A boat's welded aluminium diesel tank holds 147 litres and is 657 mm long, 504 wide and 447 high inside, with bottom bends of 4 mm radius; at mid-length it needs a wall that slows the fuel, some 60 kg in each half, as the boat pitches. The filler and the pick-up, which draws 20 mm above the floor, lie in the after half, and the vent in the forward half, so fuel must still pass along the bottom and air along the top. Six are needed a year.

The wall has to stop a surge and still let slow flow through. I cut it from 3 mm 5052 sheet, which welds to an aluminium tank. At 503.8 × 446.8 mm it drops in with 0.1 mm to spare at each side.

Each corner is cut away to a 50 mm radius. The two lower openings let the last fuel through to the pick-up's half, to whichever side the boat leans. The two upper ones let air cross to the vent while the after half is being filled. The cuts also keep the plate clear of the bottom bends, so it needs no fitting there.

Two 90 mm holes at mid-height, 110 mm either side of the middle, let the halves level out. All openings together take about 9% of the wall, so most of a surge still meets metal. One laser cut makes the whole part.

CAD program (build123d, mm):

```python
"""Tank baffle."""

from functools import cache
from build123d import *

PORT, STARBOARD = 1, -1
HANDS = (STARBOARD, PORT)


def corners(x, y):
    return [(i * x / 2, j * y / 2) for i in (-1, 1) for j in (-1, 1)]


TANK = (680, 510, 450)
TANK_T = 3
TANK_R = 4


def holes(points, d):
    """Through holes along z."""
    with Locations(*points):
        Hole(d / 2)


@cache
def make_tank_end():
    with BuildPart() as end:
        with BuildSketch() as sketch:
            with Locations((0, (TANK[2] + TANK_T) / 2)):
                Rectangle(TANK[1] - 2 * TANK_T - 0.2, TANK[2] - TANK_T - 0.2)
            fillet(sketch.vertices().group_by(Axis.Y)[0], TANK_R)
        extrude(amount=TANK_T)
    return end.part


with BuildPart() as baffle:
    add(make_tank_end())
    holes([(x, TANK[2] / 2 + y) for x, y in corners(TANK[1], TANK[2])], 100)
    holes([(hand * 110, TANK[2] / 2) for hand in HANDS], 90)

result = baffle.part
```
